This tube holds a lift motor ahead of a drone's wing. Distances run forward from its root end.

The wing's saddle grips a 25 mm diameter from 0 to 33. From below, its M4 cone-point screw locks the boom at 14. A plug holder inside the root is held by an M3 set screw at 11, which enters from inboard and lies flush. The motor's mount clamps the same 25 mm diameter from 230 to 260, with a 3 mm dowel from below at 245. The motor's axis is at 293 and its thrust is 47 N upward; the motor should tilt by less than 0.5°.

A motor controller, 62 long, with a back rounded to 23 mm, lies on the tube's floor and must shed its heat there. Two M3 screws from below hold it, at 130 and 170.

One drawing must serve left and right. Two per aircraft, 200 a year, outdoors.

Both clamps want 25 mm outside and the controller 23 mm inside, so a stock 25 x 1 mm tube fits. I choose 6061-T6 because it carries the controller's heat away. It is sawn to 260 mm, drilled in a jig and anodised.

From the saddle's edge at 33 to the motor's axis is 260 mm, so the bending is 47 N x 0.26 m = 12.2 N m. Over 435 mm³ that is 28 MPa, far below yield. Its bending tilts the motor by about 0.25°, half the limit.

The hole for the cone-point screw is 3.1 mm, smaller than its M4 thread, so the cone wedges in the edge and takes out all play. The set screw's hole, also 3.1 mm, goes through both walls: inboard is the other side on the other boom, and so one piece serves both. The dowel has 3.1 mm and the controller's screws 3.4 mm, all through the lower wall only.

The part in build123d (millimetres):

```python
"""Front boom. Its axis is y, which points aft: the root end lies at y = 50, and the front end at y = -210. z points up."""

from build123d import *

M3_CLEAR = 3.4
TUBE_WALL = 1
BOOM_D = 25
FRONT_BOOM = (-210, 50)
BOOM_LOCK_Y = 14
ROOT_SCREW_Y = 11
ROOT_HOLE = 3.1
FRONT_MOTOR_Y = -243
CLAMP_LENGTH = 30
FRONT_CLAMP_Y = FRONT_BOOM[0] - FRONT_MOTOR_Y + CLAMP_LENGTH / 2
DOWEL_HOLE = 3.1
ESC_YS = (-100, 402)
ESC_SCREW_YS = (-20, 20)


def facing(point, way):
    return Plane(point, z_dir=way).location


ALONG_Y = Rot(-90, 0, 0)


def drum(d, z0, z1):
    return Solid.make_cylinder(d / 2, z1 - z0, Plane.XY.offset(z0))


def bore(d, z0, z1):
    """Cuts a hole along z at the current locations."""
    add(drum(d, z0, z1), mode=Mode.SUBTRACT)


def tube(d, wall, z0, z1):
    with BuildPart() as part:
        with BuildSketch(Plane.XY.offset(z0)):
            Circle(d / 2)
            Circle(d / 2 - wall, mode=Mode.SUBTRACT)
        extrude(amount=z1 - z0)
    return part.part


FRONT_BOOM_HOLES = [
    (FRONT_BOOM[1] - ROOT_SCREW_Y, (1, 0, 0), ROOT_HOLE, True),
    (FRONT_BOOM[1] - BOOM_LOCK_Y, (0, 0, -1), ROOT_HOLE, False),
    (FRONT_MOTOR_Y + FRONT_CLAMP_Y, (0, 0, -1), DOWEL_HOLE, False),
    *[(ESC_YS[0] + y, (0, 0, -1), M3_CLEAR, False) for y in ESC_SCREW_YS],
]
span = FRONT_BOOM
holes = FRONT_BOOM_HOLES

with BuildPart() as part:
    add(ALONG_Y * tube(BOOM_D, TUBE_WALL, *span))
    for y, way, d, through in holes:
        with Locations(facing((0, y, 0), way)):
            bore(d, -BOOM_D * through, BOOM_D)

result = part.part
```
